A short roller screw sits on the rear stub of a push rod. This part keeps it there: when the rod pulls, up to 5,250 N pass through it. It also strikes the rear end stop, with about 4 kN.

Datum is the screw's rear face. The stub reaches 9 mm behind it and is threaded M8 x 1, but only from 1.5 mm on, with a 0.8 mm chamfer at its end. Around everything turns a roller nut with a 25 mm bore, at 3,000 rpm, which may not be touched. The stop is a flat washer with a 19 mm bore and 26.6 mm outside; its face must be met 4 mm behind the datum. Beyond the washer is a free space 22 mm wide. A tool reaches the part only from the rear. Greased; 500 a year.

The stop's face fixes a flange 4 mm thick, but 4 mm would catch only 2.5 turns of the stub's thread. So I add a neck, 12 mm across and 5 long, which passes through the washer's 19 mm bore into the space behind. The thread then catches nearly 7 turns, and the 5,250 N pull gives about 48 MPa of shear in the stub's thread and 36 MPa in this part's, which is little for either steel.

The flange is 24 mm across and clears the turning roller nut by 0.5 mm all round. It meets the washer on a band from 19 to 23 mm, about 130 mm², so a 4 kN stop presses with some 30 MPa. C45 takes that as it is.

Two 3 mm holes through the flange, 8 mm from the axis, take a pin spanner from behind. They end where the washer's bore begins, so the striking band stays whole. All of it is turned from bar, apart from those two drilled holes.

The model, in OpenSCAD:

```openscad
// Small rod nut. Its flange meets the rear stop's washer; its neck passes through that into the free space behind.

$fn = 96;

// push rod
stub_thread = 8;
rod_nut_l = 4;
rod_nut_neck = 5;

// roller screw, by pitch diameters
screw_d = 15;
roller_d = 5;

edge = 0.5;  // chamfers and lead-ins
pin_hole_d = 3;

nut_id = screw_d + 2 * roller_d;
neck_d = stub_thread + 4;
ring_d = nut_id - 1;
rod_nut_pin_r = (stub_thread + ring_d) / 4;
end = rod_nut_l + rod_nut_neck;
eps = 0.01;

module half_section() {
    bore_r = stub_thread / 2;
    ring_r = ring_d / 2;
    neck_r = neck_d / 2;
    polygon([
        [bore_r + edge, 0],
        [ring_r - edge, 0],
        [ring_r, edge],
        [ring_r, rod_nut_l - edge],
        [ring_r - edge, rod_nut_l],
        [neck_r, rod_nut_l],
        [neck_r, end - edge],
        [neck_r - edge, end],
        [bore_r + edge, end],
        [bore_r, end - edge],
        [bore_r, edge],
    ]);
}

module rod_nut() {
    difference() {
        rotate_extrude() half_section();
        for (x = [-1, 1] * rod_nut_pin_r)
            translate([x, 0, -eps])
                cylinder(d = pin_hole_d, h = rod_nut_l + 2 * eps);
    }
}

rod_nut();
```
